We need a hub that joins a strain wave gear's cup to a robot joint's output flange, through a crossed roller bearing. Take z = 0 at the flange side of the bearing's inner ring, which is 60 mm in bore, 13 mm wide and 73.7 mm across its land.

The flange's pilot fills the bore up to z 3.25. Eight M5 screws come through it at radius 23.5, first at 22.5°, with their tips at z 15. They are tightened to 7 N m, about 7 kN each, and must clamp the ring. Two 5 × 16 dowels at the same radius, at 0° and 135°, sit half in each piece.

The cup's boss starts at z 16.2, on a 0.2 mm friction shim. Eight M4 screws hold it at radius 15, first at 0°, reaching 8.8 mm past the shim. A tube with a 21.04 mm seat is pressed into the middle.

The torque is 230 N m at most. We build 900 a year.

The hub has to clamp the bearing's ring, hold two circles of threads and grip a tube. I turn it from 7075-T6 bar, whose strength the threads and the thin shoulder need.

It starts at z 3.5, leaving 0.25 mm to the flange, so the screws' pull goes through the ring. A 67 mm shoulder, 3 mm thick, takes that pull: 56 kN over π × 60 × 3 mm is 99 MPa in shear. Bending is worse: the ring's edge is chamfered, so it presses about 2 mm outside the shoulder's root, and 56 kN × 2 mm over π × 60 × 3² / 6 mm³ is about 400 MPa, where the bar yields at about 500. That is why the tightening torque must be kept.

The other face is at z 16, for the shim. Both circles are tapped right through the 12.5 mm body, which gives the M5 screws 11.5 mm of thread. The dowel holes are 8 mm deep and reamed 0.02 mm under size, so the pins stay in the hub. Their uneven angles let the flange go on one way only. The bore is 21 mm, a 0.04 mm press for the tube.

The part in build123d (millimetres):

```python
"""Large output hub. Here z = 0 is the housing's output edge, 8 mm before the flange side of the bearing's inner ring, so each z is 8 more than in the brief."""

from dataclasses import dataclass
from build123d import *

LEAD = 0.5  # lead-in chamfers
BAND_THICK = 1
PRESS = 0.02  # dowel holes are reamed this much under
CLAMP_GAP = 0.25  # the crossed roller's two seats are this much shallower than its rings, which run to 0.1 under size, so that the screws clamp them
SHIM_THICK = 0.2  # the friction shim under the gear's cup
O_RING_CORD = 1
PITCH = {2: 0.4, 2.5: 0.45, 3: 0.5, 4: 0.7, 5: 0.8}
SET_M = 2
SET_LENGTH = 3


@dataclass(frozen=True)
class Screws:
    """A circle of equal screws."""
    m: float
    length: float
    count: int
    r: float
    first: float = 0

    def at(self, z, down=False):
        """Their places at height z, each with its z out of the work."""
        return [Rot(0, 0, self.first + 360 * k / self.count) * Pos(self.r, 0, z) * Rot(180 * down, 0, 0) for k in range(self.count)]


@dataclass(frozen=True)
class Connector:
    """A keyed board socket with its plug."""
    name: str
    poles: int
    pitch: float
    width: float
    height: float
    length: float
    grip: float  # how far the plug stands out
    upright: bool = False
    pinned: bool = False  # soldered through the board, or else on lands


@dataclass(frozen=True)
class Bearing:
    """A ball bearing with two contact seals."""
    name: str
    bore: float
    inner: float  # over its inner ring
    outside: float
    width: float


@dataclass(frozen=True)
class Circlip:
    """DIN 471; its groove is 0.1 wider than it."""
    shaft: float
    groove: float
    thick: float
    wide: float


@dataclass(frozen=True)
class WaveSpring:
    bore: float
    outside: float
    thick: float
    waves: int
    free: float
    height: float  # as fitted
    force: float


@dataclass(frozen=True)
class DiscSpring:
    """A slim disc, of the kind that preloads ball bearings: near its fitted height its force hardly changes."""
    bore: float
    outside: float
    thick: float
    free: float
    height: float  # as fitted
    force: float


class Module:
    """One size of joint module: each size is (large, small). z runs from the housing's output edge to the cap, x toward the branch; _r are radii, _z heights."""

    def __init__(m, name):
        m.name = name
        pick = lambda large, small: large if name == "Large" else small

        # housing, cap and tail
        m.barrel = pick(((61, 0), (65.3, 58), (58.5, 131)), ((39.5, 0), (41.7, 44), (39.7, 91)))  # three points of the barrel's arc
        m.cross_z = pick(61.5, 41)  # where the branch's axis crosses
        m.wall = pick(5.5, 4)
        m.proud = pick(2.7, 1.6)  # of the cheeks over cap and tail
        m.skin = pick(2.2, 1.8)  # wall of the mouldings
        m.rim_z, m.rim_slant = pick((101, 23), (68.5, 20))
        m.tail_half = pick(19.5, 12)
        m.cheek_corners = pick((14, 8), (12, 7))  # at the output, at the rim
        m.seam_z, m.top_z = pick((129, 136), (90.5, 95))
        m.dish_r, m.disc_r = pick((38, 29), (26.5, 21))
        m.disc_z, m.disc_dome = pick((131, 1.2), (93.6, 0.7))
        m.snap_length = pick(3, 2.6)

        # coupling to the next link: a spigot in a socket, on an O-ring, with countersunk screws under a band
        m.neck_r = pick(58, 38)
        m.band_width = pick(11.5, 9)
        m.socket_r, m.socket_depth = pick((50, 12), (33, 8.5))
        m.passage_r, m.ledge = pick((43.5, 6), (27.5, 4))
        m.coupling = pick(Screws(4, 16, 8, m.neck_r - BAND_THICK, 22.5), Screws(3, 10, 6, m.neck_r - BAND_THICK, 30))
        m.coupling_in = pick(6.1, 4.7)  # from the socket's end
        m.dowel_d, m.dowel_length, m.dowel_r = pick((3, 8, 46.4), (2, 6, 30))  # the small one is a slotted spring pin
        m.coupling_seal = 2 * (m.socket_r - O_RING_CORD)

        # output side
        m.roller_bore, m.roller_od, m.roller_width, m.roller_pitch = pick((60, 90, 13, 74.2), (30, 55, 10, 42.1))
        m.roller_z = pick(8, 5.5)
        m.ring_z = pick(3.5, 2)  # under the heads of the bearing ring's screws
        m.ring_top_z = m.roller_z + 2  # the bearing ring is centred on the crossed roller
        m.ring_play = pick(0.15, 0)  # in that pilot: the large ring dishes under its screws, and must not pinch the crossed roller
        m.case_z = m.ring_top_z + CLAMP_GAP
        m.flange_r, m.seat_z, m.lip_z = pick((54, 24, 34), (33.5, 18, 25))  # the case's flange, its seat and the top of the housing's lip
        m.recess_r = m.flange_r + 0.3
        m.pilot_r, m.case_r = pick((46, 45.5), (28.25, 28))
        m.ring_screws = pick(Screws(4, 30, 8, 50, 22.5), Screws(2.5, 25, 8, 31, 22.5))  # tightened crosswise to 3.5 and 0.6 N m
        m.case_dowel_d = pick(3, 2.5)  # between housing, case and bearing plate
        m.keep_screws = Screws(m.ring_screws.m, pick(16, 10), 2, m.ring_screws.r)  # they close the drive, so that it is run in and exchanged as a unit
        m.output_seal = pick((70, 80, 5), (40, 48, 3))  # bore, outside, width
        m.hub_r, m.hub_z, m.hub_top_z = pick((33.5, 11.5, 24), (18.7, 8, 17.5))
        m.flange_screws = pick(Screws(5, 30, 8, 23.5, 22.5), Screws(3, 20, 6, 11.7, 30))  # tightened crosswise to 7 and 2 N m
        m.hub_dowel_d, m.hub_dowel_length, m.hub_dowel_r = pick((5, 16, 23.5), (2.5, 10, 12.3))
        m.hub_dowel_angles = pick((0, 135), (0, 120))  # uneven, so that the flange goes on one way only
        m.well_r, m.well_z = pick((29.5, -7), (15.5, -6))  # in the output flange, for those screws' heads
        m.tube_bore, m.tube_od, m.cup_bore, m.tube_seat, m.tube_collar = pick((15, 18, 20, 21, 23), (8, 10.8, 11, 11.5, 13.5))
        m.collar_thick, m.liner_bore = 1.5, pick(14, 7.5)

        # strain wave gear, high-torque cup type, with the catalogue's sizes and bolt circles; the wave generator is bored to order
        m.gear_size, m.ratio = pick((25, 120), (14, 100))
        m.gear_torques = pick((87, 140, 395), (10, 14, 70))  # N m: at 2000 rpm, on average, for a moment
        m.gear_pitch_r = m.gear_size * 2.54 / 2
        m.spline_r, m.spline_width, m.cup_length = pick((42.5, 10, 21.8), (25, 6, 18.5))
        m.cup_z = m.hub_top_z + SHIM_THICK
        m.spline_z = round(m.cup_z + m.cup_length, 1)
        m.spline_screws = pick(Screws(4, 16, 12, 37.5), Screws(3, 10, 6, 22))
        m.boss_r, m.boss_thick, m.washer_thick = pick((20, 5, 2), (11.5, 2.5, 1.5))
        m.cup_screws = pick(Screws(4, 16, 8, 15), Screws(3, 10, 6, 8.5))  # 12.9; with the shim they hold 330 and 90 N m
        m.wall_z = m.spline_z + m.spline_width  # between the gear and the motor
        m.generator_width, m.gear_relief = m.spline_width - 0.4, pick(1.5, 1)  # the wall is sunk behind the cup's edge and the generator

        # frameless motor on a hollow steel shaft; its stack is cut to order
        m.stator_r, m.stator_z, m.stack, m.winding = pick((38, 72, 18, 5), (22.5, 53, 10, 3.5))
        m.air_gap_r, m.rotor_bore, m.overhang = pick((27.5, 44, 1), (16, 24, 1))
        m.motor_torque, m.motor_watts = pick((1.45, 550), (0.27, 85))
        m.floor_z, m.roof_z = m.stator_z - m.winding - 0.5, m.stator_z + m.stack + m.winding + 0.5  # of the motor's room
        m.front_bearing = pick(Bearing("6805", 25, 28.8, 37, 7), Bearing("6803", 17, 19.9, 26, 5))
        m.rear_bearing = pick(Bearing("6806", 30, 33.7, 42, 7), Bearing("6704", 20, 22.3, 27, 4))
        m.tube_bearing = pick(Bearing("6703", 17, 18.7, 23, 4), Bearing("6700", 10, 11.3, 15, 4))  # in the shaft's end: it centres the joint's encoder and shuts the grease in
        m.front_z, m.rear_z = pick((62, 92.5), (46, 65.5))  # lower faces of the rotor's two bearings
        m.shaft_seal, m.shaft_bore = pick(((24, 32, 4), 19), ((16, 22, 3), 12))
        m.gear_clip, m.gear_flat = pick(Circlip(22, 21, 1.2, 2.8), Circlip(15, 14.3, 1, 2.2)), 0.5
        m.case_end_z, m.plate_z, m.boss_top_z = pick((97, 100, 102.7), (68.5, 70.5, 71.7))  # the faces of the bearing plate
        m.front_boss_r, m.rear_boss_r = pick((22, 23), (15.5, 15.5))  # each holds its bearing over the whole width
        m.skirt_r, m.plate_seat_r = pick((37, 39), (21.4, 22.75))  # inside and outside of the plate's pilot, which has a seat of its own above the stator's bore
        # The preload is twice the wave generator's thrust at the rated torque, and above that at the peak; the 6704 bears it for 27000 h at 1900 rpm.
        m.bearing_spring = pick(WaveSpring(35, 41.6, 0.6, 4, 2.7, 2, 240), WaveSpring(23, 26.6, 0.4, 3, 2, 1.25, 45))

        # pin brake: its spoked wheel slips between two bronze washers, which a pair of disc springs presses, at 230 and 30 N m at the joint (friction 0.2).
        # With 0.3 worn off and friction 0.15 it still holds 155 and 17 N m, against the 109 and 11 of arm and load; at friction 0.3 it spares the gear.
        m.brake_clip, m.brake_flat = pick((Circlip(28, 26.6, 1.5, 3.2), 1), (Circlip(18, 17, 1.2, 2.4), 0.6))
        m.clutch_z, m.friction_thick = pick((103.4, 1.2), (72.2, 0.8))
        m.clutch_spring = pick(DiscSpring(28.4, 36, 0.6, 1.4, 0.8, 320), DiscSpring(18.4, 24, 0.35, 0.8, 0.45, 75))
        m.shim_od, m.shim_thick = pick((40, 0.3), (25, 0.2))  # DIN 988, picked from 0.1 to 0.5 when the slip torque is tested, and again in service
        m.wheel_z = m.clutch_z + m.friction_thick
        m.wheel_thick, m.wheel_r, m.wheel_root_r, m.spoke_width, m.spokes = pick((2.8, 24, 19, 4, 4), (1.8, 15.5, 12.5, 2.5, 4))
        m.clutch_spring_z = m.wheel_z + m.wheel_thick + m.friction_thick + m.clutch_spring.height  # where the two discs' outer rims meet
        m.shim_z = m.clutch_spring_z + m.clutch_spring.height
        m.pin_d, m.pin_stroke, m.knob_d, m.knob_thick = pick((5, 3, 9, 1.5), (3, 2, 6, 1))
        m.solenoid_x, m.solenoid_length, m.solenoid_width = pick((33.5, 15, 12), (22.5, 9, 8))
        m.foot_x, m.foot_y, m.foot_thick, m.foot_m, m.foot_screw = pick((30, 9.5, 1.5, 3, 6), (19, 6.3, 1.5, 2, 5))
        m.guide_x, m.guide_thick, m.yoke_thick, m.pin_collar = m.wheel_r + 0.5, pick(3, 2), 1, 0.5
        m.spring_x = m.guide_x + m.guide_thick + m.pin_stroke + m.pin_collar
        m.knob_x = m.solenoid_x + m.solenoid_length + m.pin_stroke + m.knob_thick
        m.pin_length = round(m.solenoid_x + 0.7 * m.solenoid_length - m.guide_x)
        m.solenoid_angle, m.reader_angle = 120, 240

        # encoders: the motor's ring takes the clutch springs' push to a circlip; the joint's ring lies inside it
        m.encoder_z = m.shim_z + m.shim_thick
        m.encoder_r, m.encoder_inner_r, m.encoder_floor = pick((23.5, 18.5, 1), (15.5, 12.5, 0.8))
        m.shaft_end_z, m.track_z, m.tube_end_z = pick((114, 116, 119), (79.4, 81.1, 84))
        m.encoder_hub_r, m.set_z = m.tube_bearing.bore / 2 + SET_LENGTH, m.track_z + SET_M / 2 + 0.1

        # drive board on three short standoffs, cap on three tall ones
        m.short_posts = pick(Screws(3, 20, 3, 42, 90), Screws(2.5, 14, 3, 25.25, 90))
        m.tall_posts = pick(Screws(3, 22, 3, 42, 30), Screws(2.5, 15, 3, 25.25, 30))
        m.post_flats, m.post_stud = pick((5.5, 10), (5, 8))
        m.post_screw, m.lug_screw = 6, pick(8, 6)
        m.board_z, m.lug_z = m.plate_z + m.short_posts.length, m.plate_z + m.tall_posts.length
        m.board_r, m.board_flat, m.board_hole_r = pick((50, 43, 7.7), (32.5, 27, 6.2))
        m.lug_width, m.lug_top_z = pick(8, 7), round(m.seam_z - m.snap_length - 0.3, 1)
        m.holder_wall, m.holder_ear, m.slot_reach = 1.2, 0.8, pick(5.3, 3.9)  # the cable holder
        m.bus_plug = pick(Connector("latching board connector, 2 poles, 5 pitch, side entry, 30 A", 2, 5, 11, 5.6, 9, 3, pinned=True),
                          Connector("latching board connector, 2 poles, 2.5 pitch, side entry, 10 A", 2, 2.5, 6.5, 4.2, 6, 2))  # like the signal plug, it passes the liner
        m.motor_plug = pick(Connector("latching board connector, 3 + 2 poles, 3.5 pitch, side entry, 20 A", 5, 3.5, 19, 5.5, 8, 3, pinned=True),
                            Connector("latching board connector, 3 + 2 poles, 2 pitch, side entry, 8 A", 5, 2, 11.5, 3.6, 6, 2, pinned=True))
        m.motor_plug_r, m.brake_plug_r, m.encoder_plug_r = pick((43, 46, 45), (27.5, 28, 27))
        m.wire_d, m.phase_d, m.wire_pitch, m.wire_bend = pick((2.6, 1.8, 3.3, 9.7), (1.8, 1.2, 2.3, 7.7))
        m.lead_r, m.lead_pitch, m.notch_r, m.notch_width, m.notch_round = pick((32.5, 4.5, 30, 18, 3.5), (19.2, 2.7, 17, 12, 2.5))  # the motor's leads, and their notch in the bearing plate
        m.harness_x = pick(50, 32)  # where the harness runs down beside the case
        m.grommet_bore, m.grommet_length = pick((16, 6), (9, 4))
        m.rated, m.peak = pick((120, 150), (14, 28))  # N m: the motor's through the gear at 70 %, up to the gear's average torque; and the drive's limit


LARGE = Module("Large")
UP = (Align.CENTER, Align.CENTER, Align.MIN)
DOWN = (Align.CENTER, Align.CENTER, Align.MAX)
FLIP = Rot(180, 0, 0)


class Round(float):
    """A corner's radius, where a plain number is its chamfer."""


def section(*corners):
    """The half section of a round piece, through corners (r, z) or (r, z, chamfer or Round)."""
    with BuildSketch(Plane.XZ) as sketch:
        Polygon(*[c[:2] for c in corners], align=None)
        for r, z, size in (c for c in corners if len(c) > 2):
            corner = sketch.vertices().sort_by_distance((r, z, 0))[0]
            fillet(corner, size) if isinstance(size, Round) else chamfer(corner, size)
    return sketch.sketch


@dataclass
class Holes:
    """Equal holes; each place lies at a mouth, with its z out of the metal."""
    places: list
    d: float
    depth: float
    kind: str = "drilled"  # or reamed, tapped (through), blind (tapped)
    sink: float = 0  # countersink's diameter
    pitch: float = 0  # if not coarse

    @property
    def drill_d(self):
        return self.d if self.kind == "drilled" else round(self.d - 0.2, 1) if self.kind == "reamed" else round(self.d - (self.pitch or PITCH[self.d]), 2)

    @property
    def drill_depth(self):
        return round(self.depth + (1.5 * PITCH[self.d] + 0.1 if self.kind == "blind" else 0.6 * (self.kind == "reamed")), 1)


def drill(*groups):
    for g in groups:
        with Locations(*g.places):
            with Locations((0, 0, 1)):
                Cylinder(g.d / 2, g.depth + 1, align=DOWN, mode=Mode.SUBTRACT)
            if g.drill_depth > g.depth + 0.1:
                Cylinder(g.drill_d / 2, g.drill_depth, align=DOWN, mode=Mode.SUBTRACT)
            if g.sink:
                r = g.sink / 2 + 0.15
                with Locations((0, 0, 0.15)):
                    Cone(0, r, r, align=DOWN, mode=Mode.SUBTRACT)
                    Cylinder(r, 1.5, align=UP, mode=Mode.SUBTRACT)


def hub_dowels(m, z):
    return [Rot(0, 0, angle) * Pos(m.hub_dowel_r, 0, z) for angle in m.hub_dowel_angles]


def output_hub_holes(m):
    thick = m.hub_top_z - m.hub_z
    return [Holes(m.cup_screws.at(m.hub_top_z), m.cup_screws.m, thick, "tapped"), Holes(m.flange_screws.at(m.hub_z, down=True), m.flange_screws.m, thick, "tapped"),
            Holes([at * FLIP for at in hub_dowels(m, m.hub_z)], m.hub_dowel_d - PRESS, m.hub_dowel_length / 2, "reamed")]


m = LARGE

bore, seat, shoulder_z = m.tube_seat / 2, m.roller_bore / 2, m.roller_z + m.roller_width
with BuildPart() as hub:
    revolve(section((bore, m.hub_z, 0.3), (seat, m.hub_z, LEAD), (seat, shoulder_z), (m.hub_r, shoulder_z), (m.hub_r, m.hub_top_z, 0.3), (bore, m.hub_top_z)), Axis.Z)
    drill(*output_hub_holes(m))

result = hub.part
```
